Design a double-acting piston for the air cylinder of a gate valve. Air is 4.8 to 6.9 bar, life 100,000 cycles, quantity 400 a year.

From the cylinder's floor: the bore is 54 mm up to 31.5 mm, then wider. The lid is at 39.4 mm. Air enters through 5 mm ports centred at 2.7 and 35.9 mm, which must stay open at both ends of the stroke. The stroke is 17.9 mm, and the piston itself must end it, on floor and lid.

The piston drives a 9.92 mm stem that stands 6.5 mm above the floor when the valve is shut, and ends in an M6 thread, 13 mm long with its relief. At assembly the piston's place on the stem is set by screwing it about 1 mm either way, then locked with a nut 10 mm across flats and 3 mm thick. The stem carries a thin bellows that must not be twisted. No air may leak along the stem.

The piping carries the valve, so save weight. The valve is baked at 150 °C.

The piston's length sets the stroke: 39.4 − 17.9 = 21.5 mm. Only a 22 mm hub has that length. The disc round it is 11 mm thick and starts 4 mm up, so air from either port can always reach its face. On the lid the hub bears 1,530 N on 179 mm², about 9 MPa, which 6061-T6 carries easily at a third of steel's weight. It is turned.

The disc is 53.5 mm across. A PTFE guide strip in a 3 mm groove stands 0.15 mm proud and keeps metal off the bore. Beside it, a 3 mm O-ring on a 49 mm root is squeezed by 17%. With the piston on the lid, its groove ends at 31.1 mm, still in the true bore.

The stem enters a 10 mm socket, 8 mm deep, where an O-ring in a groove seals it at any setting. M6 thread follows for 7.5 mm. The nut sits in a 16 mm recess, below the face that meets the lid. Two 4 mm holes, 40 mm apart, hold the piston while the nut is tightened, so the bellows isn't twisted.

CAD program (OpenSCAD, mm):

```openscad
// Piston. With the valve's linkage pushed shut against its own stop, it is screwed down to the cylinder's floor and a quarter turn on, so that the piston on the floor, not the linkage, takes the air's force.

$fn = 96;

EDGE = 0.3;
CASE_T = 25;
CASE_WALL = 2.5;
CASE_END = 115.5;
LANDING_H = 1.5;
OFFSET = 10.2;                          // the stem lies under the case's middle
CYL_D = 66;
CYL_FLOOR = 7.8;
ROD_GROOVE_D = 13.3;
ROD_GROOVE_W = 2.65;
LID_SEAT = 47.2;
// pin-spanner holes in lid and piston
KEY_D = 4;
KEY_DEEP = 4;
KEY_SPAN = 40;
PISTON_D = 53.5;
PISTON_T = 11;
HUB_D = 22;
HUB_L = 4;
RING_ROOT = 49;
RING_W = 4.15;
RING_Z = 9.1;
BAND_ROOT = 50.8;
BAND_W = 3;
BAND_Z = 5;
ROD_SOCKET = 8;
SOCKET_GROOVE_Z = 1.3;
ROD_THREAD = 6;
NUT_ROOM = 16;
NUT_Z = 15.5;
STEM_D = 10;
GATE_T = 2.7;
GATE_GAP = 0.2;
GIVE = 0.1;                             // the lift that is lost under load, in the play of wheels and rollers
PIN_UP = 4.2;
WHEEL_D = 19.6;
TOGGLE_L = 11;
FORE_L = 18.5;
PIVOT_Y = -5.6;
AFT_PIN = 8.5;
UPPER_L = 41;
LOWER_L = 25;
STEM_LINK_L = 16;
DRIVE_AT = 18;
LOCK = 5;
ANCHOR_Z = -23;
SEAT_Y = CASE_T / 2 - CASE_WALL;
AXLE_Y = WHEEL_D / 2 - SEAT_Y;
DROP = AXLE_Y - PIVOT_Y;
RISE_SHUT = SEAT_Y - GATE_GAP + GIVE - GATE_T - PIN_UP - AXLE_Y;
eps = 0.01;

function run(length, rise) = sqrt(length ^ 2 - rise ^ 2);

// Where the carriage is pushed, with the front wheels on the end wall and the centre pin at this rise.
function push_x(rise) =
    CASE_END - LANDING_H - WHEEL_D / 2 - run(FORE_L, rise) - run(TOGGLE_L, DROP + rise) - AFT_PIN;

PUSH_SHUT = push_x(RISE_SHUT);
REACH = norm([UPPER_L + LOWER_L * cos(LOCK), LOWER_L * sin(LOCK)]);
ANCHOR_X = PUSH_SHUT - run(REACH, ANCHOR_Z);
DRIVE_Z = ANCHOR_Z + DRIVE_AT;
FORK_X = ANCHOR_X - run(STEM_LINK_L, DRIVE_Z + OFFSET);

// The stem's travel that folds the carriage to this rise; knee is 1 past centre.
function stroke(rise, knee = -1) =
    let (
        reach = norm([push_x(rise) - ANCHOR_X, ANCHOR_Z]),
        swing = acos(-ANCHOR_Z / reach)
            + knee * acos((UPPER_L ^ 2 + reach ^ 2 - LOWER_L ^ 2) / (2 * UPPER_L * reach))
    )
    ANCHOR_X + DRIVE_AT * sin(swing)
        - run(STEM_LINK_L, ANCHOR_Z + DRIVE_AT * cos(swing) + OFFSET) - FORK_X;

STROKE = stroke(RISE_SHUT, 1);
PISTON_L = LID_SEAT - CYL_FLOOR - STROKE;

// A round boss, or a bore, from z0 to z1.
module disc(d, z0, z1) {
    translate([0, 0, z0])
        cylinder(d = d, h = z1 - z0);
}

module sleeve(d, bore, length) {
    difference() {
        disc(d, 0, length);
        disc(bore, -eps, length + eps);
    }
}

difference() {
    union() {
        difference() {
            hull() {
                disc(PISTON_D - 2 * EDGE, HUB_L, HUB_L + PISTON_T);
                disc(PISTON_D, HUB_L + EDGE, HUB_L + PISTON_T - EDGE);
            }
            translate([0, 0, BAND_Z])
                sleeve(CYL_D, BAND_ROOT, BAND_W);
            translate([0, 0, RING_Z])
                sleeve(CYL_D, RING_ROOT, RING_W);
        }
        disc(HUB_D, 0, PISTON_L);       // the hubs end the stroke
    }
    disc(ROD_THREAD, -eps, PISTON_L + eps);
    disc(STEM_D, -eps, ROD_SOCKET);
    disc(ROD_GROOVE_D, SOCKET_GROOVE_Z, SOCKET_GROOVE_Z + ROD_GROOVE_W);
    disc(NUT_ROOM, NUT_Z, PISTON_L + eps);
    // held here while its nut is tightened, so that the bellows isn't twisted
    for (a = [90, 270])
        rotate([0, 0, a])
            translate([KEY_SPAN / 2, 0, 0])
                disc(KEY_D, HUB_L + PISTON_T - KEY_DEEP, PISTON_L);
}
```
